Each of a cart's two front benches stands on four uprights, hidden in a plastic pedestal beside the traction battery; with 60 carts a year, 480 are needed. An upright stands on a steel bar whose top is 8 mm above the floor sheet and carries a cross tube, 25 mm wide, whose underside is 270 mm above it. Measured from the cart's middle plane, the upright is centred at 370 mm, between the battery's end at 320 mm and an M8 bolt head centred at 405 mm that needs a socket over it. Over a bump one upright may carry 1.9 kN, and an emergency stop pushes its top forward with 115 N.

Bar and cross tube fix the length at 270 - 8 = 262 mm. The bolt head beside the foot limits the width.

I use 25 x 25 x 2 box tube in mild steel, sawn square at both ends. It is as wide as the cross tube, so the two can be welded flush. Its edge is 22.5 mm from the bolt's centre, which leaves room for a 13 mm socket, and it stands 37.5 mm clear of the battery.

The load is light for this section. With 174 mm² of steel, 1.9 kN gives 11 MPa. If the leg takes the forward push as a free cantilever, 115 N x 262 mm adds about 25 MPa. A 2 mm wall also welds without burning through. The leg has no holes and is powder coated with the bench.

The model, in build123d:

```python
"""Seat leg."""

import functools
from math import acos, radians, sin, tan
from build123d import *

RAIL_Z = 172
RAIL = (40, 80, 3)
RAIL_TOP = RAIL_Z + RAIL[1] / 2
CROSS = (40, 30, 2)
FRAME_TOP = RAIL_TOP + CROSS[1]
FLOOR_T = 3
FLOOR_Z = FRAME_TOP + FLOOR_T
WALL = 3
SEAT_Z = 540
SEAT_TUBE = (25, 25, 2)
STEEL = "mild steel S235"
GREY = "#4a4b4e paint"


def rounded(points, closed=True):
    """A line through (u, v) or (u, v, corner radius)."""
    corners, edges, ends = [Vector(p[0], p[1]) for p in points], [], []
    for k, (p, corner) in enumerate(zip(points, corners)):
        if len(p) < 3 or p[2] <= 0:
            ends.append((corner, None, corner))
            continue
        a, b = (corners[k - 1] - corner).normalized(), (corners[(k + 1) % len(points)] - corner).normalized()
        half = acos(a.dot(b)) / 2
        ends.append((corner + a * (p[2] / tan(half)), corner + (a + b).normalized() * (p[2] / sin(half) - p[2]), corner + b * (p[2] / tan(half))))
    for k, (start, middle, end) in enumerate(ends):
        if middle is not None:
            edges.append(Edge.make_three_point_arc(start, middle, end))
        following = ends[(k + 1) % len(ends)][0]
        if (closed or k + 1 < len(ends)) and (following - end).length > 1e-5:
            edges.append(Edge.make_line(end, following))
    return Wire(edges)


def outline(points, plane=Plane.XY):
    """A face with rounded corners that looks along its plane's normal."""
    area = sum(a[0] * b[1] - a[1] * b[0] for a, b in zip(points, [*points[1:], points[0]]))
    return plane * Face(rounded(points if area > 0 else points[::-1]))


def oblong(x, y, radius, plane=Plane.XY):
    return outline([(s * x / 2, t * y / 2, radius) for s, t in ((-1, -1), (1, -1), (1, 1), (-1, 1))], plane)


def hollow_section(section, radius=None):
    w, h, wall = section
    radius = radius or 2 * wall
    return Face(oblong(w, h, radius).outer_wire(), [oblong(w - 2 * wall, h - 2 * wall, radius - wall).outer_wire()])


def tube(section, length, start=0, end=0, z=0, radius=None):
    """Box tube along z; a mitre rises toward +x."""
    extrude(Pos(0, 0, z - 100) * hollow_section(section, radius), length + 200)
    split(bisect_by=Plane((0, 0, z), z_dir=(-tan(radians(start)), 0, 1)), keep=Keep.TOP)
    split(bisect_by=Plane((0, 0, z + length), z_dir=(-tan(radians(end)), 0, 1)), keep=Keep.BOTTOM)


def made(material, finish, **more):
    def mark(make):
        make = functools.cache(make)
        make.entry = {"folder": make.__name__[5:], "material": material, "finish": finish, **more}
        return make
    return mark


TUB_H = SEAT_Z - FLOOR_Z


@made(STEEL, GREY)
def make_seat_leg():
    with BuildPart() as p:
        tube(SEAT_TUBE, TUB_H - WALL - 5 - SEAT_TUBE[1])
    return p.part


result = make_seat_leg()
```
